- An electric actuator hangs on a cross pin between two side plates and must stay in the middle. This part fills the space on one side of it; each machine has two.
- Side plates: inner faces 160 mm apart.
- Actuator eye: 26 mm wide and 26 mm across, swinging about 29 degrees on the pin.
- Pin: 12 mm in diameter, hard chromed, pushed in lengthwise through plates, eye and spacers.
- Load: only small sideways forces. The pin carries the actuator's thrust.
- Salt spray and paint mist, with no greasing.
- 24 a year.

The free length on each side is (160 - 26) / 2 = 67 mm. I make the spacer 66.8 mm, so the eye can swing without being pinched and still can't wander more than 0.4 mm in all.

Acetal rubs dry against the eye and the plates, doesn't corrode, and won't scratch the chromed pin. The piece is cut from bar, drilled, and faced and chamfered from both ends.

The bore is 12.2 mm, loose enough for the pin to slide through during assembly. The outside is 20 mm, inside the eye's own 26 mm. That leaves a wall of 3.9 mm, ample for a part that only keeps its distance.

The part in CadQuery (millimetres):

```python
"""Pin spacer."""

import cadquery as cq

EDGE = 0.5  # lead-in on turned edges
LIFT_W = 160
LIFT_PIN = 12
ACTUATOR_EYE = 26

PIN_SPACER_L = (LIFT_W - ACTUATOR_EYE) / 2 - 0.2
length = PIN_SPACER_L

spacer = (
    cq.Workplane("XY")
    .circle(20 / 2)
    .circle((LIFT_PIN + 0.2) / 2)
    .extrude(length)
    .faces("|Z")
    .edges()
    .chamfer(EDGE)
)

result = spacer
```
